- Gives the screws of an axle's keeper a firm thread on the outside of a conveyor's 3 mm side wall.
- Measured from the wall's outer face and the axle's centre: the axle, 19.92 mm in diameter, comes out through a 20.5 mm hole in the wall. A slot in its underside starts 6 mm from the wall.
- The keeper is a strip 70 × 22 × 3 mm that stands in this slot. Its middle is 17 mm below the axle's centre. Two M5 screws, 8 mm long and 52 mm apart, hold it.
- The screws must not pierce the wall, which holds coolant and chips.
- A boss inside the wall, bore 20.2 mm, carries the axle's load. This part only helps to stop the axle from turning and walking.
- The wall ends in a curve of 66 mm radius about the axle.
- The place is wetted by coolant. 300 are needed each year.

Tapped straight into the wall, an M5 screw would have 3 mm of thread and would open a leak. A pad welded outside avoids both.

At 6 mm thick it brings the keeper level with the axle's slot. An 8 mm screw passes the 3 mm keeper and has 5 mm of thread in the pad. It stops 1 mm short of the wall, which stays whole.

The outline is 70 × 56 mm. It is as wide as the keeper and reaches 28 mm below the axle, flush with the keeper's lower edge, so the strip lies flat along its whole length. The corners, rounded by 2 mm, stay well inside the wall's curved end.

The axle's hole is 20.5 mm, wider than the boss's bore, so the pad carries none of the belt's load.

It is laser cut from S235 plate, then drilled and tapped; it needs no bend.

The model, in FreeCAD:

```python
"""Keeper pad. Welded on the far wall, for the threads of the keeper's screws."""

import FreeCAD as App
import Part
from FreeCAD import Vector

PLATE = 6
CORNER_R = 2  # of cut plates that hands meet
M5 = 5
AXLE_D = 20
AXLE_HOLE = 20.5
KEEPER = (70, 22)
KEEPER_PAD_H = 56
KEEPER_SCREWS = 52
KEEPER_BITE = 4

KEEPER_AT = (0, -AXLE_D / 2 + KEEPER_BITE - KEEPER[1] / 2)

pad = Part.makeBox(KEEPER[0], PLATE, KEEPER_PAD_H, Vector(-KEEPER[0] / 2, 0, -KEEPER_PAD_H / 2))
corners = [e for e in pad.Edges if abs(e.Length - PLATE) < 1e-6]
pad = pad.makeFillet(CORNER_R, corners)

along_y = Vector(0, 1, 0)
holes = [Part.makeCylinder(AXLE_HOLE / 2, PLATE + 2, Vector(0, -1, 0), along_y)]
for side in (-1, 1):
    at = Vector(KEEPER_AT[0] + side * KEEPER_SCREWS / 2, -1, KEEPER_AT[1])
    holes.append(Part.makeCylinder(M5 / 2, PLATE + 2, at, along_y))

result = pad.cut(holes)
Part.show(result)
```
